Line and neutral of a C14 mains inlet each need a contact pin, the same for both. Datum is the floor of the inlet's recess.

Towards the plug the pin is 4 mm wide and 2 thick, and stands 12 mm out of the floor, with an eased tip. It passes through a plastic floor 2.5 mm thick, which grips it. Behind the floor an insulated lead, 2.2 mm over its insulation, is hooked in and soldered; a sleeve of 8 mm length then covers the joint.

It carries 10 A continuously. The plug's grip pushes and pulls it with about 20 N, and it must not shift in the plastic. It has to take many matings without tarnishing.

The product has two, so we need 600,000 a year.

A flat outline can be pierced and blanked from 2 mm strip, so the pin's thickness is the strip's. The material is brass C260, tumbled and nickel plated against tarnish.

The tip narrows to 2.4 mm over the last 1.5 mm to find the plug's contact.

Inside the plastic floor the outline first narrows to 3 mm, 1 mm deep, and then widens to 5.6 mm at 2 mm. The plastic fills the waist, so the pin can move neither way. This waist is the smallest section in the current's path: 10 A / (3 x 2) mm² = 1.7 A/mm², which is low for brass.

The tail ends 8.5 mm behind the recess floor, with its corners rounded by 1.5 mm so that they don't cut the sleeve. A 1.8 mm eye, 3 mm from the end, takes the bared wire before soldering.

The model, in FreeCAD:

```python
"""Blade."""

import FreeCAD as App
import Part
from FreeCAD import Vector

BLADE_W = 4
BLADE_T = 2
BLADE_L = 12
BLADE_TAIL = 8.5
TAIL_W = 5.6

length = BLADE_L

half = [
    (BLADE_W / 2 - 0.8, -length),
    (BLADE_W / 2, 1.5 - length),
    (BLADE_W / 2, 0.2),
    (BLADE_W / 2 - 0.5, 1),
    (TAIL_W / 2, 2),
    (TAIL_W / 2, BLADE_TAIL),
]
outline = half + [(-x, y) for x, y in reversed(half)]
points = [Vector(x, y, -BLADE_T / 2) for x, y in outline]
blade = Part.Face(Part.makePolygon(points + points[:1])).extrude(Vector(0, 0, BLADE_T))

tail_corners = [
    e
    for e in blade.Edges
    if abs(e.CenterOfMass.y - BLADE_TAIL) < 1e-4 and abs(e.CenterOfMass.z) < 1e-4
]
blade = blade.makeFillet(1.5, tail_corners)
blade = blade.cut(
    Part.makeCylinder(1.8 / 2, BLADE_T + 2, Vector(0, BLADE_TAIL - 3, -BLADE_T / 2 - 1))
)

result = blade
Part.show(result)
```
